The cam shaft of a robot joint turns in two tapered roller bearings; this piece closes one end and sets their preload from outside. It goes into an aluminium bush, threaded M72 × 1.5 for 19 mm from its outer face, and bears on the back of a Ø80 bearing cup that lies 23.25 mm below that face and may be touched between Ø56 and Ø78. The shaft ends 0.75 mm below the cup's back. Thrust reaches 38 kN, the gearbox runs at up to 60 °C full of fluid grease, and where this end is uppermost air must escape while grease is pumped in. We need 120 a year.

The piece must screw in, push on the cup and seal the end, so it is a threaded cup turned from C45 bar and blackened.

- **Skirt.** It bears on the bearing between Ø61 and Ø69, which keeps it clear of the turning parts. That ring has 817 mm², so 38 kN presses with 47 MPa.
- **Thread.** About 16 mm of M72 × 1.5 engages. Half of the cylinder at its pitch diameter is metal: over π × 71 × 16 / 2 = 1,780 mm² the thrust makes some 21 MPa, which the aluminium bush bears.
- **End wall.** It is 10 mm thick and flush with the bush. Six Ø5 holes, 6 deep on a 59 mm circle, take a pin spanner and leave 4 mm of metal below them, so no grease gets out.
- **Vent.** An M8 thread through the middle lets the air out and is then closed with a set screw.

Thread locker holds the setting and seals the thread.

The model, in CadQuery:

```python
"""Large blind plug. Its z runs outward along the cam shaft, from the cam's middle: the cup's back is at z = 122.75, the bush's outer face at z = 146."""

import cadquery as cq

LEAD_IN = 0.5
PLUG_WALL = 10
VENT = 8  # thread
HALF = 146  # housing: half width
PLUG = (72, 1.5, 5, 59, 5)  # thread, pitch, nose, pin circle, pin hole
CAM_BEARING = (31307, 35, 80, 22.75, 100, 520)  # ISO 355 number, bore, outside, width, inner face, grams


def cam_plug():
    """Backs a cup; the one on the motor's side holds the lip seal and centres the case. Thread locker holds and seals it.
    The cam is thrust both ways, so both plugs bear on their cups directly. The blind one sets the preload, with the gearbox run warm, when the housing has outgrown the cam."""
    (thread, pitch, nose, circle, pin), (_, _, cup, width, start, _), c = PLUG, CAM_BEARING, LEAD_IN
    z, t, floor, top = start + width, thread / 2, HALF - PLUG_WALL, HALF
    r = min(cup / 2 - 0.5, t - pitch)
    hollow = r - 4
    inside = [(0, floor), (hollow, floor), (hollow, z)]
    profile = [(r, z), (r, z + nose), (t, z + nose + pitch), (t, top - c), (t - c, top), (0, top), *inside]
    return (
        cq.Workplane("XZ")
        .polyline(profile)
        .close()
        .revolve(360, (0, 0, 0), (0, 1, 0))
        # pins
        .faces(">Z")
        .workplane(origin=(0, 0, top))
        .polarArray(circle / 2, 0, 360, 6)
        .hole(pin, pin + 1)
        # vent
        .faces(">Z")
        .workplane(origin=(0, 0, top))
        .hole(VENT)
    )


result = cam_plug()
```
